This part carries the works inside a small dancing robot's torso. Sizes in mm: x from the middle, y to the back from the hip axes, z up from the table.

- Torso floor: four screw seats, tops at z 62.5, at x ±28.3, y −21.6 and 19.8; the rear pair in 5.4 sockets.
- Outer shell: four sockets, 4.6 across, seating at z 114.8, at (±6.5, −17.2) and (±22, 16).
- Two shoulder servos, cases 22.8 × 12.2, back to back on an axis at y 2.3, z 107. Their ears bear at x ±17.5, with holes at y −16.9 and 10.9. Stall torque is 0.16 N m.
- Battery pouch, 52 × 34 × 10, 35 g, above hip servos that end at z 87.1.
- Upright circuit board, rear face at y −22.5, holes at x ±12.9, z 104.
- Lift by the head: 10 N.
- Indoor use; 50,000 a year.

Everything hangs on fixed points at several heights, so one ABS moulding with a single deck joins them.

The deck is 1.6 thick with its top at z 100.9, where the shoulder servos' cases end (107 − 6.1). The pouch is taped beneath it and ends at 88.8, which clears the hip servos by 1.7. Fences 9 deep keep it from sliding.

Four legs run 36.8 down to the floor, tapering from 6 to 5.2 for draft. They are cored from above to avoid thick sections, and take 2 mm tapping screws from below. Four posts of 4.4 rise into the shell's sockets.

Each servo ear has its own tower. At stall the two towers each take 160 N mm / 27.8 mm = 5.8 N, one up and one down, so 4.5 mm of thickness is ample; low ribs tie them across the deck. Side cores in the mould form the servo seats and the lugs for the board.

The part in build123d (millimetres):

```python
"""Servo frame."""

import math
from build123d import *

SHOULDER_Y, SHOULDER_Z = 2.3, 107
RIB = 1.1
DRAFT = 1
FINE_DRAFT = 0.6
PLAY = 0.1  # half the gap between the deck's edge and the board
PILOT = 1.6
BOSS = 4.4
SEAT = 1.6
PILOT_DEEP = 7
EAR_HOLES = (-19.2, 8.6)
SHOULDER_SERVO_X = 17.5
FLOOR_SEAT_Z = 60.9
POST_X, POST_YS, POST_D, POST_CORE = 28.3, (-21.6, 19.8), 6, 3.6
ROOF_SCREWS, ROOF_SEAT_Z = [(s * x, y) for s in (1, -1) for x, y in ((6.5, -17.2), (22, 16))], 116.4  # the shell's screws, and the height at which their heads bear
DECK_Z, DECK_T, DECK_HALF, DECK_REAR = 100.9, 1.6, 28, 17.3
TOWER, TOWER_Z, TOWER_RIB_H = (6, 4.5), 110.3, 4.5
CELL = (52, 34, 10)
CELL_Y = -1.5
CELL_ROOM = 0.55
FENCE = (46, 8, 9)
MAIN_Y = -22.5
MAIN_SCREWS = [(-12.9, 104), (12.9, 104)]


def tan(degrees):
    return math.tan(math.radians(degrees))


def block(x0, x1, y0, y1, z0, z1):
    return Solid.make_box(abs(x1 - x0), abs(y1 - y0), abs(z1 - z0), Plane((min(x0, x1), min(y0, y1), min(z0, z1))))


def rod(at, way, d, length, draft=0.5):
    """A round boss or hole: d across at `at`, growing by the draft along `way`."""
    plane = Plane(at, z_dir=way)
    return Solid.make_cone(d / 2, d / 2 + length * tan(draft), length, plane) if draft else Solid.make_cylinder(d / 2, length, plane)


def rounded(points, radii):
    """A polygon in XY with a radius at each corner (0 leaves it sharp)."""
    points, turns = [Vector(p) for p in points], []
    for k, (p, r) in enumerate(zip(points, radii)):
        a, b = (points[k - 1] - p).normalized(), (points[(k + 1) % len(points)] - p).normalized()
        half = math.radians(a.get_angle(b)) / 2
        turns.append([p + a * (r / math.tan(half)), p + (a + b).normalized() * (r / math.sin(half) - r), p + b * (r / math.tan(half))] if r else [p])
    edges = []
    for k, turn in enumerate(turns):
        edges += [Edge.make_three_point_arc(*turn)] if len(turn) > 1 else []
        edges.append(Edge.make_line(turn[-1], turns[(k + 1) % len(turns)][0]))
    return Wire(edges)


def oblong(w, h, r=0.0, centre=(0, 0)):
    x, y = centre
    return rounded([(x - w / 2, y - h / 2), (x + w / 2, y - h / 2), (x + w / 2, y + h / 2), (x - w / 2, y + h / 2)], [r] * 4)


def drafted(plane, w, h, r, length, draft=DRAFT):
    """A rib, boss or pocket of w by h on a plane, narrowing by the draft along its normal."""
    less = 2 * abs(length) * tan(draft)
    return Solid.make_loft([plane * oblong(w, h, r), plane.offset(length) * oblong(w - less, h - less, r and max(r - less / 2, 0.1))], ruled=True)


def pilot(at, way, length=PILOT_DEEP):
    return rod(at, way, PILOT, length, -0.5)


def above(z):
    return Plane.XY.offset(z)


TOWERS = [(side * (SHOULDER_SERVO_X - TOWER[0] / 2), SHOULDER_Y + y) for side in (1, -1) for y in EAR_HOLES]
POSTS = [(side * POST_X, y) for side in (1, -1) for y in POST_YS]
POST_Z, DECK_UNDER = FLOOR_SEAT_Z + SEAT, DECK_Z - DECK_T


def board_seat(x, z):
    """What lies before a lug of the frame: its flat for the main board, and its screw's hole."""
    return block(x - BOSS / 2 - 0.5, x + BOSS / 2 + 0.5, MAIN_Y - 20, MAIN_Y, DECK_UNDER, z + BOSS) + pilot((x, MAIN_Y, z), (0, 1, 0))


long, short, high = FENCE
edge, fence, top = MAIN_Y + 2 * PLAY, RIB + 0.2, ROOF_SEAT_Z - SEAT
with BuildPart() as frame:
    with BuildSketch(above(DECK_UNDER)):
        with Locations((0, (edge + DECK_REAR) / 2)):
            Rectangle(2 * DECK_HALF, DECK_REAR - edge)
        for (x, y), upper in zip(POSTS, ROOF_SCREWS):  # brackets out to the lower posts
            end = upper if y > 0 else (x, y + POST_D)
            SlotCenterPoint((Vector(x, y) + Vector(end)) / 2, end, POST_D + 0.2)
    extrude(amount=DECK_T)
    add([rod((x, y, DECK_UNDER), (0, 0, -1), POST_D, DECK_UNDER - POST_Z, -FINE_DRAFT) for x, y in POSTS])  # the floor is screwed to these
    add([rod((x, y, DECK_Z), (0, 0, -1), POST_CORE, DECK_Z - POST_Z - PILOT_DEEP, -FINE_DRAFT) + pilot((x, y, POST_Z), (0, 0, 1), PILOT_DEEP + 1)
         for x, y in POSTS], mode=Mode.SUBTRACT)
    for side in (-1, 1):  # fences round the cell; its lead leaves before the short ones
        add(drafted(Plane((0, CELL_Y + side * ((CELL[1] + fence) / 2 + CELL_ROOM - 0.05), DECK_UNDER)), long, fence, 0, -high, FINE_DRAFT))
        add(drafted(Plane((side * ((CELL[0] + fence) / 2 + CELL_ROOM), CELL_Y + 3.5 + short / 2, DECK_UNDER)), fence, short, 0, -high, FINE_DRAFT))
    for x, y in TOWERS:  # each takes an ear of a shoulder servo
        add(drafted(Plane((x + math.copysign(0.2, x), y, DECK_Z)), TOWER[0] + 0.4, TOWER[1], 0, TOWER_Z - DECK_Z, FINE_DRAFT))
        add(block(math.copysign(SHOULDER_SERVO_X, x), math.copysign(SHOULDER_SERVO_X + 1, x), y - 3, y + 3, DECK_Z, TOWER_Z), mode=Mode.SUBTRACT)
    add([drafted(Plane((0, y, DECK_Z)), 2 * x, DECK_T, 0, TOWER_RIB_H, FINE_DRAFT) for x, y in TOWERS if x > 0])
    add([rod((x, y, top), (0, 0, -1), BOSS, top - DECK_Z, FINE_DRAFT) for x, y in ROOF_SCREWS])  # the shell is screwed to these
    add([pilot((x, y, top), (0, 0, -1), 12) for x, y in ROOF_SCREWS], mode=Mode.SUBTRACT)
    for x, z in MAIN_SCREWS:  # lugs for the main board
        front, rear = MAIN_Y - 0.5, TOWERS[0][1]
        add(drafted(Plane((x, (front + rear) / 2, DECK_UNDER)), BOSS, rear - front, 0, z + BOSS / 2 - DECK_UNDER, FINE_DRAFT))
        add(board_seat(x, z), mode=Mode.SUBTRACT)
    add([pilot((math.copysign(SHOULDER_SERVO_X, x), y, SHOULDER_Z), (-x, 0, 0)) for x, y in TOWERS], mode=Mode.SUBTRACT)

result = frame.part
```
